Design the port wall of a model work boat's deckhouse, a light cover that is lifted off by hand and stands in spray and sun; 120 a year. Take the datum on the foredeck below the wall's forward edge, with distances aft and up. The deck drops by 23 mm at 127 aft. The wall meets a cheek at 0, turned inward by 30.5°, a square back at 183 and a flat roof whose top is 87 up, all of 1.5 mm ABS. A floor 3 mm thick, with its underside at 14, braces it. Magnets and a foam seal under that floor carry the house, so the wall must not touch the decks. A smoked pane, 88 x 16 mm, is glued inside at 102 aft and 70 up, behind five windows like the front's, 8 x 10 mm at a pitch of 18.5. Two side-light wires, each 1 mm thick, pass at 20 aft and 60 up.

Neighbours of ABS call for ABS, which solvent cement joins into one shell. Bare ABS turns brittle in the sun, so the shell is painted outside once it is cemented. The wall is 1.5 mm sheet, routed with its outer face down, so that windows, groove and mitres are cut from the inside.

Its lower edge follows the decks 0.6 mm above them and leaves 1 mm at the step, so the weight stays on magnets and seal. The edges toward cheek, roof and back are mitred at half the angle between the panels, and no sheet edge shows at these corners.

A groove 0.5 mm deep and 3.1 mm wide takes the floor's edge. It sets the wall's height during cementing and still leaves 1.0 mm of wall. The five windows have corners of 0.8 mm, and the pane laps them by 3 mm all round for the glue. One hole of 2.2 mm passes both wires, and is small enough to seal round them.

The model, in CadQuery:

```python
"""Port side.

The numbers are the boat's: x to port, y aft from the stem, z up from the keel; the brief's datum lies at (75, 201, 108).
The finished wall lies on its outer face, with the origin at its upper forward corner, x down, y forward and z into the house.
"""

import math

import cadquery as cq

BOND = 0.1
AFT_DECK = 85
FORE_DECK = 108
STEP_Y = 328
PANEL = 1.5
PLATE = 3
THICK_PLATE = 4
REBATE = 0.5  # depth of the groove for the floor
COAMING_TOP = 116
GASKET = 3
GASKET_SQUEEZE = 1
HOUSE_HALF, FRONT_HALF, FRONT_Y, CHEEK_Y, HOUSE_END = 75, 52, 162, 201, 384
ROOF = 195
SKIRT_GAP = 0.6  # over the decks: the gasket carries the house
RIM_TOP = COAMING_TOP + THICK_PLATE
FLOOR_Z = RIM_TOP + GASKET - GASKET_SQUEEZE
WINDOW = (8, 10)
WINDOW_PITCH = 18.5
SIDE_WINDOWS = (303, 178)
SIDE_LIGHT = (80.5, 221, 177)
SIDE_LIGHT_WIRE_Z = 168

corner = 0.8
length = HOUSE_END - CHEEK_Y
fore = ROOF - FORE_DECK - SKIRT_GAP
aft = ROOF - AFT_DECK - SKIRT_GAP
step = STEP_Y + 1 - CHEEK_Y
groove_top = ROOF - FLOOR_Z - PLATE
groove_bottom = ROOF - FLOOR_Z + BOND

# The wall's upright section, mitred to the roof and grooved for the floor
wall = (
    cq.Workplane("XZ")
    .polyline([
        (0, 0), (aft, 0), (aft, PANEL),
        (groove_bottom, PANEL), (groove_bottom, PANEL - REBATE),
        (groove_top, PANEL - REBATE), (groove_top, PANEL),
        (PANEL, PANEL),
    ])
    .close()
    .extrude(length)
)

# Its level section, mitred to the cheek and to the back
cheek_angle = math.atan2(HOUSE_HALF - FRONT_HALF, CHEEK_Y - FRONT_Y)
cheek_mitre = PANEL * math.tan(cheek_angle / 2)
mitres = (
    cq.Workplane("YZ")
    .polyline([(0, 0), (-cheek_mitre, PANEL), (PANEL - length, PANEL), (-length, 0)])
    .close()
    .extrude(aft)
)

# The lower edge steps up over the fore deck
fore_step = cq.Workplane("XY").box(aft - fore, step, PANEL, centered=False).translate((fore, -step, 0))

windows = (
    cq.Workplane("XY", origin=(ROOF - SIDE_WINDOWS[1], CHEEK_Y - SIDE_WINDOWS[0], 0))
    .rarray(1, WINDOW_PITCH, 1, 5)
    .rect(WINDOW[1], WINDOW[0])
    .extrude(PANEL)
    .edges("|Z")
    .fillet(corner)
)

# the side light's two wires are potted in it with silicone
wires = (
    cq.Workplane("XY", origin=(ROOF - SIDE_LIGHT_WIRE_Z, CHEEK_Y - SIDE_LIGHT[1], 0))
    .circle(2.2 / 2)
    .extrude(PANEL)
)

result = wall.intersect(mitres).cut(fore_step).cut(windows).cut(wires)
```
